Two of these a year serve as the axle rails of a small four-wheeled contest robot built on the LEGO grid. Measured from the middle of the rail's underside, 4.75 mm cross axles turn at 107 rpm at x -48 and 32, z 5.8, each loading the rail with up to 12 N, and a friction pin of 4.99 mm enters at x 56, z 5.8. Plates and bricks press on from above and below anywhere on the 8 mm pitch from x -60 to 60; their studs are 4.8 mm across and 1.7 high, and the layer above starts at z 9.6. Between the controller on one side and the gears on the other there is 8.2 mm. The robot runs indoors, unlubricated.

The rail has to be a bearing, a brick and a pin socket at once. For two pieces I sinter it in PA12, which runs dry against the axles. It is 127.8 x 7.8 x 9.6 mm, leaving 0.2 mm to each side neighbour.

A hole sits between each two studs, so axles and pins can move along the pitch in a rebuild. The bore is 4.95 mm: 0.2 mm of play for an axle, and a light squeeze for the friction pin. Counterbores of 6.2 x 0.8 mm take the pin's collar and barbs, which leaves 6.2 mm of bearing. A cross axle touches the bore only at its arm tips, each 1.4 mm wide between its rounded corners. With one tip taking the whole load, the pressure is 12 / (1.4 x 6.2) = 1.4 MPa, still low for dry PA12 at a sliding speed of 0.03 m/s.

Underneath, walls of 1.54 mm and posts of 3.28 mm grip the studs. Ribs 1 mm thick tie each post to the walls. Narrow pockets between the holes save material and leave 0.8 mm beside each bore.

CAD program (build123d, mm):

```python
"""Technic brick 1x16."""

from functools import cache
from build123d import *

PITCH, PLATE, BRICK, GAP = 8, 3.2, 9.6, 0.2
STUD_D, STUD_H, STUD_BORE, LEAD_IN = 4.8, 1.7, 2.8, 0.3
CLUTCH = 0.04  # interference a side where walls and posts grip studs; each printer's offset is first trimmed on a trial plate
WALL, ROOF = 1.5 + CLUTCH, 1.1
POST_D = 3.2 + 2 * CLUTCH
HOLE_D = 4.95  # Technic's 4.9, opened so that an axle runs in a printed hole
HOLE_Z, CBORE_D, CBORE_H = 5.8, 6.2, 0.8
BEAM_W, RECESS = PITCH - GAP, PLATE - ROOF
POCKET_W, POCKET_H = 1.4, 5.2  # coring between a beam's holes
POST_RIB = 1  # ties each post under a narrow piece to the walls
UP = (Align.CENTER, Align.CENTER, Align.MIN)
SUB = Mode.SUBTRACT


def oblong(length, width, z=0, at=(0, 0), plane=Plane.XY):
    with BuildSketch(plane.offset(z)) as sketch:
        with Locations(at):
            Rectangle(length, width)
    return sketch.sketch


def discs(d, places=((0, 0),), z=0, plane=Plane.XY):
    with BuildSketch(plane.offset(z)) as sketch:
        with Locations(*places):
            Circle(d / 2)
    return sketch.sketch


def grid(nx, ny, at=(0, 0)):
    """Places on the stud pitch, centred on a point."""
    return [(at[0] + (i - (nx - 1) / 2) * PITCH, at[1] + (j - (ny - 1) / 2) * PITCH) for i in range(nx) for j in range(ny)]


def studs(places, z):
    with BuildPart() as part:
        with Locations(*[(x, y, z) for x, y in places]):
            Cylinder(STUD_D / 2, STUD_H, align=UP)
        chamfer(part.edges().group_by(Axis.Z)[-1], LEAD_IN)
    return part.part


def ribbed_posts(n, high):
    """The posts between the n stud places under a narrow piece."""
    with BuildPart() as part:
        with BuildSketch(), GridLocations(PITCH, PITCH, n - 1, 1):
            Circle(POST_D / 2)
            Rectangle(POST_RIB, BEAM_W - WALL)
        extrude(amount=high)
    return part.part


def pin_holes(xs):
    """Technic pin holes across a beam, counterbored on both sides."""
    holes = [(x, HOLE_Z) for x in xs]
    with BuildPart() as bores:
        extrude(discs(HOLE_D, holes, plane=Plane.XZ), amount=PITCH / 2, both=True)
        for side in (1, -1):
            extrude(discs(CBORE_D, holes, side * BEAM_W / 2, Plane.XZ), amount=-side * CBORE_H)
    return bores.part


@cache
def technic_brick(n):
    """A beam of n hollow studs, with a pin hole between each two."""
    length = n * PITCH - GAP
    with BuildPart() as part:
        extrude(oblong(length, BEAM_W), amount=BRICK)
        extrude(oblong(length - 2 * WALL, BEAM_W - 2 * WALL), amount=RECESS, mode=SUB)
        add(ribbed_posts(n, RECESS))
        pockets = [face for at in grid(n, 1) for face in oblong(POCKET_W, BEAM_W - 2 * WALL, RECESS, at).faces()]
        extrude(pockets, amount=POCKET_H, mode=SUB)
        add(studs(grid(n, 1), BRICK))
        extrude(discs(STUD_BORE, grid(n, 1), BRICK), amount=STUD_H, mode=SUB)
        add(pin_holes([x for x, _ in grid(n - 1, 1)]), mode=SUB)
    return part.part


result = technic_brick(16)
```
